- Closes the rod end of an air cylinder, and seals and guides the stem that passes through it.
- Datum: the cylinder's end face, on the stem's axis; "up" leads out of the cylinder.
- Stem: 15.95 mm, sliding 53 mm.
- Housing: 41.3 mm cylinder below the datum, 25 mm seat above it, open to a window 25 mm up.
- The piston's top comes within 5 mm of the datum.
- An M4 screw enters the seat from the side, 17 mm up; its tip stops 11 mm from the axis.
- To be carried: a bush 16 x 18 x 15 mm, a rod O-ring of 2.5 mm cord and an outer O-ring of 2 mm cord.
- Air at 6 bar, 10 bar proof. Upward load at proof: 291 mm² × 1.0 MPa = 291 N.
- 50 °C in use, 120 °C when the valve is baked, PFPE grease allowed.
- The yearly need is 800.

Air pushes this part out of the cylinder, so it goes in from the cylinder side and a 32 mm flange bears on the end face. The flange takes the 291 N at proof pressure. The side screw only stops the stem's friction from dragging the gland down. It enters a groove 4.2 mm wide and 21 mm at the root, with 0.5 mm left under its tip.

It is turned from 6061-T6. The body is 24.96 mm in a 25 mm seat, a slip fit, and 24 mm long, so it ends 1 mm below the window. The flange is 3 mm thick and leaves 2 mm to the piston.

The rod seal sits nearest the air, in a 20.2 mm groove that squeezes its cord by 15%. The bush is above it, out of the pressure. The outer groove, 21.8 mm at the root, squeezes its cord by 20%. Below the bush the bore is 16.3 mm, so the stem runs on the bush and not on aluminium. The top is tapered for entry.

The model, in CadQuery:

```python
"""Gland."""

import cadquery as cq

BUSH_OD = 18
BUSH_L = 15
GLAND_D = 24.96
GLAND_L = 24
GLAND_BORE = 16.3
GLAND_FLANGE = 32
GLAND_FLANGE_T = 3
GLAND_GROOVE, ROD_GROOVE, KEEP_GROOVE = (21.8, 5.4, 2.7), (20.2, 0, 3.3), (21, 14.9, 4.2)  # root, start, width


def turned(profile, grooves=()):
    """A round piece from its (diameter, z) corners, less outside grooves (root, start, width)."""
    piece = (
        cq.Workplane("XZ")
        .polyline([(d / 2, z) for d, z in profile])
        .close()
        .revolve(360, (0, 0), (0, 1))
    )
    outside = max(d for d, z in profile)
    for root, start, width in grooves:
        ring = cq.Workplane("XY", origin=(0, 0, start)).circle(outside / 2).circle(root / 2).extrude(width)
        piece = piece.cut(ring)
    return piece


GLAND = [(GLAND_D - 0.8, GLAND_L), (GLAND_D, GLAND_L - 1.2), (GLAND_D, 0), (GLAND_FLANGE, 0),
         (GLAND_FLANGE, -GLAND_FLANGE_T)]
GLAND_INSIDE = [(BUSH_OD + 0.6, GLAND_L), (BUSH_OD, GLAND_L - 0.8), (BUSH_OD, GLAND_L - BUSH_L - 0.5),
                (GLAND_BORE, GLAND_L - BUSH_L - 0.5), (GLAND_BORE, -GLAND_FLANGE_T)]

root, start, width = ROD_GROOVE
gland = turned(GLAND + GLAND_INSIDE[::-1], [GLAND_GROOVE, KEEP_GROOVE])
gland = gland.cut(cq.Workplane("XY", origin=(0, 0, start)).circle(root / 2).extrude(width))

result = gland
```
